Purge gas leaves a furnace upward, through a pipe that also holds up a hand-operated gate valve. Below, the pipe enters a G1 port in the vessel's lid by 17; above, it enters the valve's G1 port by 14. The valve's lower face must stand 213 above the lower port's face, so that its wheel is clear of the roof. On the way the pipe passes a 40 mm hole in the roof, about 136 above the lower port. Both joints must hold full vacuum. The gas is warm and may carry vapours from the load. Somebody may pull sideways on the valve with 100 N, 238 above the lower port's face. One goes into each of 60 furnaces a year.

Standard DN25 pipe, 33.7 outside with a 3.2 wall, already has the right diameter for the thread, so a length of it is simply turned and threaded. Adding the two entries to the free height gives 213 + 17 + 14 = 244.

Both ends have taper threads, R1. They wedge tight in the parallel ports on sealing tape, so no shoulder or seal is needed, and the valve can be stopped with its wheel facing the right way.

The weakest place is the thread's root at the lower port, where about 1.5 of wall remains. The sideways pull gives 100 x 238 = 23.8 N m there, or 26 MPa, which is little for stainless 304. I choose this steel because vapours would attack a bare mild steel bore, and paint inside would foul the vacuum. In the 40 hole the pipe has 3.15 all round.

CAD program (CadQuery, mm):

```python
"""Exhaust pipe, upright along z; z = 0 is its lower end, 17 below the lower port's face."""

import cadquery as cq

G1 = (33.249, 2.309)
PIPE_TAPER = 16
R1_GAUGE = 10.4
THREAD_RUN_OUT = 4
BIG_THREAD_L = 17
EXHAUST_PIPE_L = 244
EXHAUST_PIPE = (33.7, 3.2)

pipe = EXHAUST_PIPE
length = EXHAUST_PIPE_L
thread = G1
threaded = BIG_THREAD_L + THREAD_RUN_OUT
tapered = R1_GAUGE

(outside, wall), (d, pitch) = pipe, thread
end_radius = (d - tapered / PIPE_TAPER) / 2

nipple = (
    cq.Workplane("XZ")
    .polyline([
        (0, 0),
        (end_radius, 0),
        (d / 2, tapered),
        (d / 2, threaded),
        (outside / 2, threaded),
        (outside / 2, length - threaded),
        (d / 2, length - threaded),
        (d / 2, length - tapered),
        (end_radius, length),
        (0, length),
    ])
    .close()
    .revolve(360, (0, 0, 0), (0, 1, 0))
    .faces("<Z or >Z")
    .edges()
    .chamfer(round(0.5 * pitch, 1))
    .faces(">Z")
    .workplane()
    .hole(outside - 2 * wall)
)

result = nipple
```
